A measuring carriage is drawn along by a motor and screw; this frame holds them all in line. Origin: plane of the guide shafts, y from the carriage's rear stop, mm.

- Carriage: 33 long, travel 20 between hard stops, on 5 mm shafts at x = -6 and 11. An M2.5 set screw from above, at y = 57, locks each shaft.
- Feed screw at x = -16, z = 0. Bearings 7 x 3 at y = 22.5 to 25.5 and 53 to 56; in front, an M8 x 0.75 ring, 5 deep.
- Coupling, 6.4 in diameter, y 3.6 to 16.3, takes 3.7 of the motor's 10 mm shaft. Motor face: boss 4, two M1.6 threads 9 apart.
- Two switches near (20.7, 3.8) and (20.7, 36.2), resting at z = 1.5, holes 2 and 6.5 apart, adjustable along y.
- A 2 mm carriage pin at z = 4.4 reaches x = 21 and travels from y = 10 to 30. A light spring steadies the carriage on the shaft at x = 11; knocks that tip the pin down must not overbend that spring.
- Base: M2.5 at (-24, 56), (-24, 2), (24, 20), z = -6.5.
- Jam load 25 N. Width available 53.5. 2,000 a year.

Shafts and screw must be parallel, so every bore for them should come from one clamping. I mill the frame from a single block of 6061-T6, 53 x 63.7 x 13 mm, and bore both shaft holes and both bearing seats from the front end.

The bay is 53 mm long: 33 for the carriage and 20 for its travel, so the end walls are the hard stops. The rear bearing sits in a 4 mm web that reaches into the bay. There the bore drops from 7 to 5.8 mm and leaves a 0.6 mm shoulder to take thrust. The motor bolts to a 2.7 mm rear wall.

Both sides are cut down to z = 1.5 as shelves for the switches and frame screws. The switch screws pass through slots 3.2 mm long, so each trip point can be set. A rail on the shelf lies 0.4 mm under the carriage pin and catches it. Three screw points keep the base from twisting the frame. Corners in the bay are 2.2 mm in radius, for the cutter.

The model, in CadQuery:

```python
"""Drive frame. Here y = 0 lies 21 mm ahead of the carriage's rear stop: add 21 for the brief's y."""

import cadquery as cq

N20_BOSS = 4  # boss round the shaft, diameter
N20_APART = 9  # the two M1.6 threads, centre to centre
SWITCH_PITCH = 6.5  # between the mounting holes
SWITCH_HOLE = 2  # mounting hole
MAIN_X = -6
SECOND_X = 11
FEED_X = -16
OVERRUN, STROKE = 1, 19  # from home to the front and the rear stop
SLIDE_REAR = -2
SLIDE_FRONT = 31
BAY_FRONT, BAY_REAR = SLIDE_FRONT + OVERRUN, SLIDE_REAR - STROKE
FRAME_FRONT, FRAME_REAR = BAY_FRONT + 8, BAY_REAR - 2.7
MOTOR_WALL = BAY_REAR - FRAME_REAR
FRAME_W, FRAME_H, SHELF_Z, SHELF_X, BAY_R = 53, 13, 1.5, (-21, 14.5), 2.2
RAIL_X, RAIL_Y, RAIL_Z = 19.5, (-11.5, 9.5), 3
FEED_BAY, WEB_FRONT, WEB_REAR, WEB_BORE = 5.5, 4.5, 0.5, 5.8
BAY = [(15.5, BAY_REAR), (15.5, BAY_FRONT), (FEED_X - FEED_BAY, BAY_FRONT), (FEED_X - FEED_BAY, WEB_FRONT),
       (FEED_X + FEED_BAY, WEB_FRONT), (FEED_X + FEED_BAY, WEB_REAR), (FEED_X - FEED_BAY, WEB_REAR),
       (FEED_X - FEED_BAY, BAY_REAR)]
FRAME_SCREWS = [(-24, 35), (-24, -19), (24, -1)]  # three points, so that the base can't twist it
GUIDE_D = 5
GUIDE_L = 64
LOCK_Y = BAY_FRONT + 4
BEARING_D = 7
BEARING_W = 3
RING_D = 8
MOTOR_HOLES, MOTOR_BORE = (-N20_APART / 2, N20_APART / 2), N20_BOSS + 0.2
PIN_D = 2
DOG_Y = 8
SWITCH_X, SWITCH_STOP = 20.7, 5.2
SWITCH_SLOT = (2.2, 3.2)  # each switch is slid until it trips 0.25 to 0.3 before the slide's stop
SWITCH_Y = (DOG_Y + OVERRUN + PIN_D / 2 + SWITCH_STOP, DOG_Y - STROKE - PIN_D / 2 - SWITCH_STOP)
SWITCH_HOLES = [(SWITCH_X + side * SWITCH_PITCH / 2, y) for y in SWITCH_Y for side in (-1, 1)]
LEAF_HOLE = 1.9
CLEAR_M25 = 2.9


def block(x0, x1, y0, y1, z0, z1):
    centre = ((x0 + x1) / 2, (y0 + y1) / 2, (z0 + z1) / 2)
    return cq.Workplane("XY", origin=centre).box(abs(x1 - x0), abs(y1 - y0), abs(z1 - z0))


def holes(plane, start, d, depth, places):
    return cq.Workplane(plane, origin=start).pushPoints(places).circle(d / 2).extrude(depth)


def bay_outline():
    # the web's tip keeps its sharp corners
    return cq.Sketch().polygon(BAY + BAY[:1]).vertices("<X or >X").fillet(BAY_R)


top, front, rear = FRAME_H / 2, (0, FRAME_FRONT, 0), (0, FRAME_REAR, 0)
frame = block(-FRAME_W / 2, FRAME_W / 2, FRAME_REAR, FRAME_FRONT, -top, top)
frame = frame.cut(cq.Workplane("XY").placeSketch(bay_outline()).extrude(top, both=True))
for x, side in zip(SHELF_X, (-1, 1)):
    frame = frame.cut(block(x, side * FRAME_W / 2, FRAME_REAR, FRAME_FRONT, SHELF_Z, top))
# meets the carriage pin before a knock can overbend the carriage's spring
frame = frame.union(block(BAY[0][0], RAIL_X, *RAIL_Y, SHELF_Z, RAIL_Z))
frame = frame.cut(holes("XZ", front, GUIDE_D, GUIDE_L, [(MAIN_X, 0), (SECOND_X, 0)]))
for d, end in ((RING_D, BAY_FRONT + BEARING_W), (BEARING_D, WEB_FRONT - BEARING_W), (WEB_BORE, WEB_REAR)):
    frame = frame.cut(holes("XZ", front, d, FRAME_FRONT - end, [(FEED_X, 0)]))
frame = frame.cut(holes("XZ", rear, MOTOR_BORE, -MOTOR_WALL, [(FEED_X, 0)]))
frame = frame.cut(holes("XZ", rear, LEAF_HOLE, -MOTOR_WALL, [(FEED_X, z) for z in MOTOR_HOLES]))
frame = frame.cut(holes("XY", (0, 0, top), 2.5, -top, [(x, LOCK_Y) for x in (MAIN_X, SECOND_X)]))
frame = frame.cut(holes("XY", (0, 0, SHELF_Z), CLEAR_M25, -FRAME_H, FRAME_SCREWS))
slots = cq.Sketch().push(SWITCH_HOLES).rect(*SWITCH_SLOT).reset().vertices().fillet(SWITCH_HOLE / 2)
frame = frame.cut(cq.Workplane("XY").placeSketch(slots).extrude(top, both=True))

result = frame
```
